- Rigid internal gear that is also the output ring of an 81:1 strain wave joint. Take the bearing ring's front face as zero.
- Bearing ring: 52 mm recess, 2.5 deep; eight M2.5 threads on a 59.5 mm circle, at 22.5° and every 45°.
- Flexible gear, held still: 160 teeth, module 0.3, 25° pressure angle, from −2.4 to 4.0. It is pressed outward by 0.26 at two opposite places.
- Output plate: lies at 6 with a 50 mm spigot 1.5 long, sealed by a 1 mm O-ring; four M2 screws on a 61 mm circle at quarter turns.
- Robot link, over the plate: 16 M3 screws on the same circle, at 11.25° and every 22.5°; 67 mm outside.
- Peak torque 66 Nm; tilting moment 30 Nm.
- Greased, little play wanted, 2,000 a year.

An 81:1 ratio against a held gear of 160 teeth asks for 162 here, since 162 / 2 = 81. The roots then lie on 49.1 mm, which leaves 1.4 mm of wall inside the 51.99 mm spigot.

Ductile iron suits sliding teeth in grease, because its graphite helps them run in, and it is strong enough for the link's threads. The ring is turned and drilled, and the teeth are broached straight through. They are shifted 0.03 mm inward to take up play where the other gear is pressed in. A 0.4 mm lead-in helps the teeth find each other at assembly.

All link threads go through the full 6 mm. The eight screws to the bearing sit between them in counterbores 2.7 mm deep, so their heads clear the plate. From the tilting moment each sees about 2 × 30 / (8 × 0.02975) = 250 N. The O-ring lies in a step round the plate's spigot.

CAD program (FreeCAD, mm):

```python
"""Circular spline."""

import math
import FreeCAD as App
import Part
from FreeCAD import Vector

OUTPUT_D = 67  # h7, the link's pilot
SPLINE_H = 6
EDGE = 0.3  # edge break and lead-in
PILOT = 0.01  # taken off each spigot that centres the gear, which is gauged to its mate: the cam that presses the flexible gear outward runs within 0.02 of the circular spline's axis
CLEAR = {1.6: 1.8, 2: 2.2, 2.5: 2.9, 3: 3.4}
COUNTERBORE = {2: (4.2, 2.2), 2.5: (5, 2.7)}
LINK_PCD, LINK_HOLES = 61, 16
LINK_ANGLES = [(k + 0.5) * 360 / LINK_HOLES for k in range(LINK_HOLES)]
PLATE_SCREW_ANGLES = [0, 90, 180, 270]
MODULE, FLEX_TEETH, PRESSURE_ANGLE = 0.3, 160, 25
RIGID_TEETH = FLEX_TEETH + 2
RIGID_SHIFT = -0.03  # profile shift that takes up the backlash where the flexible gear is pressed in and 40 teeth bear at once
ADDENDUM = 0.55 * MODULE
RIGID_PD = MODULE * RIGID_TEETH
RIGID_TIP_D, RIGID_ROOT_D = RIGID_PD - 2 * ADDENDUM, RIGID_PD + 2 * MODULE
TOOTH_LEAD_IN = 0.4
SPLINE_SPIGOT_D, SPLINE_SPIGOT_H, PLATE_SPIGOT_D, PLATE_SPIGOT_H = 52, 2.2, 50, 1.5
SPLINE_PCD = 59.5
SPLINE_SCREW_ANGLES = [22.5 + 45 * k for k in range(8)]
GLAND_W = 1.3
GLAND_H = 0.8


def circle_points(pcd, angles, z=0):
    return [Vector(pcd / 2 * math.cos(math.radians(a)), pcd / 2 * math.sin(math.radians(a)), z) for a in angles]


def half_section(outside, inside):
    """Face of a turned piece. Both lists rise, as (diameter, z); a third number chamfers that corner."""
    corners = outside + inside[::-1]
    points = [Vector(c[0] / 2, 0, c[1]) for c in corners]
    profile = []
    for i, corner in enumerate(corners):
        p = points[i]
        if len(corner) == 3:
            for neighbour in (points[i - 1], points[(i + 1) % len(points)]):
                direction = (neighbour - p).normalize()
                profile.append(p + direction * corner[2])
        else:
            profile.append(p)
    return Part.Face(Part.makePolygon(profile + profile[:1]))


def tooth_outline(teeth, pitch_d, tip_d, root_d, shift):
    """Corners of a ring of outward teeth, the first on +x; the circular spline's gaps have this form too. At 160 teeth the flanks are straight."""
    slope, corners = math.tan(math.radians(PRESSURE_ANGLE)), []
    for k in range(teeth):
        for side, d in ((-1, root_d), (-1, tip_d), (1, tip_d), (1, root_d)):
            half = math.pi * MODULE / 4 - (d - pitch_d) / 2 * slope
            angle = 2 * math.pi * k / teeth + side * half / (pitch_d / 2)
            corners.append(Vector((d / 2 + shift) * math.cos(angle), (d / 2 + shift) * math.sin(angle), 0))
    return corners


def circular_spline_section():
    spigot, floor, gland = SPLINE_SPIGOT_D - PILOT, SPLINE_H - PLATE_SPIGOT_H - 0.2, PLATE_SPIGOT_D + 2 * GLAND_W
    outside = [(spigot, -SPLINE_SPIGOT_H, EDGE), (spigot, 0), (OUTPUT_D, 0, 0.2), (OUTPUT_D, SPLINE_H, EDGE)]
    inside = [(RIGID_TIP_D, -SPLINE_SPIGOT_H, TOOTH_LEAD_IN), (RIGID_TIP_D, floor), (PLATE_SPIGOT_D, floor), (PLATE_SPIGOT_D, SPLINE_H - GLAND_H, 0.1),
              (gland, SPLINE_H - GLAND_H), (gland, SPLINE_H)]
    return outside, inside


def rigid_teeth():
    return tooth_outline(RIGID_TEETH, RIGID_PD, RIGID_ROOT_D, RIGID_TIP_D, RIGID_SHIFT)


spline = half_section(*circular_spline_section()).revolve(Vector(0, 0, 0), Vector(0, 0, 1), 360)

holes = [Part.makeCylinder(3 / 2, SPLINE_H, p) for p in circle_points(LINK_PCD, LINK_ANGLES)]
holes += [Part.makeCylinder(2 / 2, SPLINE_H, p) for p in circle_points(LINK_PCD, PLATE_SCREW_ANGLES)]
holes += [Part.makeCylinder(CLEAR[2.5] / 2, SPLINE_H, p) for p in circle_points(SPLINE_PCD, SPLINE_SCREW_ANGLES)]
spline = spline.cut(holes)

head_d, head_h = COUNTERBORE[2.5]
spline = spline.cut([Part.makeCylinder(head_d / 2, head_h, p) for p in circle_points(SPLINE_PCD, SPLINE_SCREW_ANGLES, SPLINE_H - head_h)])

outline = rigid_teeth()
gaps = Part.Face(Part.makePolygon(outline + outline[:1]))
gaps.translate(Vector(0, 0, -SPLINE_H))
spline = spline.cut(gaps.extrude(Vector(0, 0, 2 * SPLINE_H)))

result = spline
Part.show(result)
```
